A patient holds an upright grip while a therapy machine moves the arm. The core is the stiff part inside it. The datum is the middle of its foot.

- It stands on a level steel strip, 18 mm wide and 6 mm thick, with a 9 mm hole at the datum. An M8 × 20 screw comes straight up through it.
- The grip leans 17 degrees from upright.
- A rubber sleeve, 30 mm bore and 44 mm outside, surrounds the core for 127 mm above the datum. It goes on from the foot and must not slide off the top.
- Load: 150 N from any side, 69 mm up the grip.
- Bare parts touch the hand and are wiped with disinfectant.
- It moves with the arm, so low mass is welcome.
- 60 a year.

The core must be stiff, light and pleasant to touch where it shows. Aluminium bar, turned in one piece, gives all three. Left bare, the cap would stain and pit under chlorine or alkaline disinfectants. Anodising would not cure this, since alkalis dissolve that layer too. The cap is therefore powder-coated with epoxy, its underside included, before the sleeve goes on; stem, foot and thread are masked and stay bare. The coat is only about 0.1 mm thick, so the step that the thumb can feel at the rubber is no higher than a sheet of paper.

The stem is 30 mm to suit the sleeve. Above it, a cap of 44 mm diameter and 11 mm height comes flush with the rubber and stops it from sliding off. The cap's edge is rounded to 7 mm, because the thumb rests there. The grip is 138 mm long on its axis, and the low edge of the slanted foot reaches 4.6 mm further.

The lean is made at the foot: it is milled at 17 degrees, so the supporting strip can stay level. The M8 hole is square to that cut face and so runs 17 degrees off the grip's axis, so that the screw head sits flat under the strip.

At the foot 150 N × 69 mm = 10 N m. The foot bears on a strip only 18 mm wide, so over half of that, 9 mm, this pulls the screw with about 1,150 N. The screw has 14 mm of thread in the aluminium, so it is far from stripping.

CAD program (OpenSCAD, mm):

```openscad
// Grip core. The origin is the middle of the foot; z runs along the grip, so here the grip stands upright and the foot slopes.

$fn = 96;
eps = 0.01;

PITCH = 1.25;  // M8, ISO 261 coarse
CORE = 6.8;  // M8 tap drill
GRIP_D = 44;
GRIP_L = 138;
GRIP_LEAN = 17;
GRIP_CAP_H = 11;  // the cap is powder-coated with epoxy, underside included; stem, foot and thread stay bare
GRIP_CAP_R = 7;
GRIP_CORE_D = 30;
GRIP_SLEEVE_L = GRIP_L - GRIP_CAP_H;
GRIP_HOLE_D = 8;
GRIP_HOLE_DEPTH = 16.5;

// A blind tapped hole, up from z = 0, with the drill that goes ahead of the tap.
module tapped(d, depth) {
    translate([0, 0, -eps]) {
        cylinder(d = d, h = depth + eps);
        cylinder(d = CORE, h = depth + 2.5 * PITCH + eps);
    }
}

// Half the section of the grip about z.
module section() {
    polygon(concat(
        [
            [0, -6],
            [GRIP_CORE_D / 2, -6],
            [GRIP_CORE_D / 2, GRIP_SLEEVE_L],
            [GRIP_D / 2, GRIP_SLEEVE_L]
        ],
        [for (i = [0 : $fn / 4])
            let (a = i * 360 / $fn)
            [GRIP_D / 2 - GRIP_CAP_R + GRIP_CAP_R * cos(a),
             GRIP_L - GRIP_CAP_R + GRIP_CAP_R * sin(a)]],
        [[0, GRIP_L]]
    ));
}

difference() {
    rotate_extrude() section();

    rotate([0, -GRIP_LEAN, 0]) {
        // sloping foot
        translate([-GRIP_D, -GRIP_D, -GRIP_D])
            cube([2 * GRIP_D, 2 * GRIP_D, GRIP_D]);
        tapped(GRIP_HOLE_D, GRIP_HOLE_DEPTH);
    }
}
```
